A wooden toy locomotive has an open-backed cab. This part is its right wall, 5,000 a year. Measure from the wall's front lower outer corner, on the deck.

- The deck is flat. Two 6 × 25 mm dowels stand half their length out of it, 15.25 and 69.25 mm back and 6 mm in.
- The roof's flat underside is 83 mm up. Two more such dowels, directly above the first, enter it by 7 mm.
- The cab's front board is 10 mm thick and full height, flush with the wall's front edge. Its end face lies 8 mm in from the outer plane.
- A wheel turns 1 mm outside the outer plane, so nothing may project there.
- The deck ends 95 mm back.
- A child may lean on the roof with 200 N, and should be able to look in from the side.
- Small hands will hold it by this wall.

The wall is a beech board, crosscut to 84.5 mm, then routed and drilled. I make it 12 mm thick, twice the dowel, which leaves 3 mm of wood on each side of the upper holes.

A rebate 10 mm long and 4 mm deep inside the front edge takes the front board, so the wall locates it as well as holding it. The window is 40 × 30 mm. Its 7 mm corners suit a router cutter, and its edges are rounded by 1 mm for fingers. The upper dowel holes are 19 mm deep and run down beside the window, with 4 mm of wood between.

If the rebated post ahead of the window took all 200 N, it would carry about 200 / 198 mm² = 1 MPa, so the window costs no useful strength. The lower holes are 13.5 mm deep, which leaves 1 mm for glue and air. The foot is set back 1 mm on the outer face and 6.5 mm at the rear, over a height of 2.5 mm.

The model, in CadQuery:

```python
"""Right cab side.

The origin is on the deck, in the middle of the wall's length and thickness.
x runs to the front, y into the cab and z up, so the corner that the brief measures from is at (42.25, -6, 0).
"""

import cadquery as cq

EDGE = 1  # radius of rounded edges; the others are broken in the sanding drum
CAB_L = 84.5
CAB_H = 83
PLINTH_H, PLINTH_REAR = 2.5, 6.5  # the foot of each side is set back under its rear end and its outer face
WALL, FRONT_T, REBATE, PLINTH_SIDE = 12, 10, 4, 1
WINDOW_L, WINDOW_H, WINDOW_R, WINDOW_Z = 40, 30, 7, 58.5
REBATE_X = CAB_L / 2 - FRONT_T
DOWEL_D = 6
DOWEL_L = 25
DOWEL_ROOM = 1  # for glue and air at each end
ROOF_GRIP = 7  # length of dowel in the roof
CAB_DOWELS = (-27, 27)
HALF_HOLE = DOWEL_L / 2 + DOWEL_ROOM
UNDER_ROOF_HOLE = DOWEL_L - ROOF_GRIP + DOWEL_ROOM
ON_BASE = (True, True, False)
FROM_REAR = (False, True, False)


def window():
    return (
        cq.Workplane("XZ")
        .center(0, WINDOW_Z)
        .rect(WINDOW_L, WINDOW_H)
        .extrude(WALL, both=True)
        .edges("|Y")
        .fillet(WINDOW_R)
    )


outward = -1

side = cq.Workplane("XY").box(CAB_L, WALL, CAB_H, centered=ON_BASE).edges("|Z").fillet(EDGE)
side = side.cut(window())
around_window = cq.selectors.BoxSelector(
    (-WINDOW_L / 2 - 1, -WALL, WINDOW_Z - WINDOW_H / 2 - 1),
    (WINDOW_L / 2 + 1, WALL, WINDOW_Z + WINDOW_H / 2 + 1),
)
side = side.faces("|Y").edges(around_window).fillet(EDGE)

rebate = cq.Workplane("XY", origin=(REBATE_X, -outward * WALL / 2, 0)).box(
    FRONT_T, 2 * REBATE, CAB_H, centered=FROM_REAR
)
foot = cq.Workplane("XY", origin=(-CAB_L / 2, outward * WALL / 2, 0))
plinth_side = foot.box(CAB_L, 2 * PLINTH_SIDE, PLINTH_H, centered=FROM_REAR, combine=False)
plinth_rear = foot.box(PLINTH_REAR, 2 * WALL, PLINTH_H, centered=FROM_REAR, combine=False)
side = side.cut(rebate).cut(plinth_side).cut(plinth_rear)

dowels = [(x, 0) for x in CAB_DOWELS]
base_holes = cq.Workplane("XY").pushPoints(dowels).circle(DOWEL_D / 2).extrude(HALF_HOLE)
roof_holes = (
    cq.Workplane("XY", origin=(0, 0, CAB_H))
    .pushPoints(dowels)
    .circle(DOWEL_D / 2)
    .extrude(-UNDER_ROOF_HOLE)
)

result = side.cut(base_holes).cut(roof_holes)
```
